In an RJ45 plug, this contact links one spring of the jack to one stranded wire. It comes part-inserted in the plug; once the wire is in, the crimp drives it down the last 0.9 mm, which also makes the joint. Datum: the middle of its top edge.
- The jack's spring, up to 0.5 mm wide, slides along the top from the front with about 1 N, 750 times.
- Seat in the plug: 3.4 mm long, 0.35 wide, floor 0.5 below the top.
- Slot below the seat: 1.2 mm long, 0.32 wide, centred 0.5 forward.
- Wire runs lengthwise, centre 2.375 down; 0.95 mm across its insulation, 0.48 across its strands.
- Current 0.48 A; -20 to +60 °C.
- It must not lift out.
- 4,000,000 a year.

Four million a year of a flat part points to a progressive die. The blade is blanked from 0.35 mm phosphor bronze, tumbled, then plated with nickel and gold. The spring rides on the cut edge, so that edge has to be smooth, and its two ends are rounded by 0.3 mm.

The top is a rail 3.4 mm long and 0.5 high, which fills the seat. Below it a shank 1.2 mm long enters the slot, where the 0.35 mm strip is 0.03 tight. A barb of 0.1 mm on each edge bites into the slot's ends. Its step faces up, so it slides in and resists lifting.

Two tines stand one behind the other along the wire, with tips 0.1 mm wide and 0.75 apart. They reach 0.3 mm past the wire's centre, through the 0.48 mm strand bundle but not out of the insulation. That makes the blade 2.68 mm tall.

The part in CadQuery (millimetres):

```python
"""Short blade."""

import cadquery as cq

PITCH = 1.02
CONTACT_H = 6.02
PLUG_H = 8
FLOOR = -PLUG_H / 2
ROW_Y = -0.8
ROW_GAP = 0.89
PINS = [((3.5 - k) * PITCH, ROW_Y + (-1) ** k * ROW_GAP / 2) for k in range(8)]  # pins 1 to 8; odd pins in the upper row
BLADE_T, BLADE_L, BLADE_R, BLADE_Z, RAIL_H = 0.35, 3.4, 0.3, 19, 0.5
BLADE_TOP = FLOOR + CONTACT_H
SHANK_L = 1.2
SHANK_Z = (19.5, 18.1)  # the short and the long blades' shanks are staggered, which lessens crosstalk
TINE_L, TINE_PAST, TINE_TIP, TINE_GAP = 0.8, 0.3, 0.1, 0.3
BARB, BARB_DOWN, BARB_L = 0.1, 0.8, 0.4  # the barbs bite into both ends of the slot


def both_sides(side):
    """The corners of a symmetric outline, from those of its +x side."""
    return side + [(-x, *rest) for x, *rest in side[::-1]]


def round_corners(blade, corners):
    """Rounds the corners (x, y, radius) of the blade."""
    for x, y, radius in corners:
        if radius:
            blade = blade.edges(cq.selectors.NearestToPointSelector((x, y, BLADE_T / 2))).fillet(radius)
    return blade


def shank_z(wire_y):
    return SHANK_Z[wire_y < ROW_Y]


def blade_corners(wire_y):
    """Corners (x, y, radius) of a flat blade with its top at y = 0, whose tines pierce the wire at wire_y."""
    tip, edge, end = wire_y - TINE_PAST - BLADE_TOP, SHANK_L / 2, BLADE_L / 2
    point = (edge + TINE_GAP / 2) / 2
    side = [(edge, -RAIL_H, 0), (edge, -BARB_DOWN, 0), (edge + BARB, -BARB_DOWN, 0), (edge, -BARB_DOWN - BARB_L, 0), (edge, tip + TINE_L, 0),
            (point + TINE_TIP / 2, tip, 0), (point - TINE_TIP / 2, tip, 0), (TINE_GAP / 2, tip + TINE_L, TINE_GAP / 2)]
    shank = [(shank_z(wire_y) - BLADE_Z + x, y, radius) for x, y, radius in both_sides(side)[::-1]]
    return shank + both_sides([(end, -RAIL_H, 0), (end, 0, BLADE_R)])


def flat_blade(wire_y):
    corners = blade_corners(wire_y)
    blade = cq.Workplane("XY").polyline([corner[:2] for corner in corners]).close().extrude(BLADE_T)
    return round_corners(blade, corners)


result = flat_blade(PINS[0][1])
```
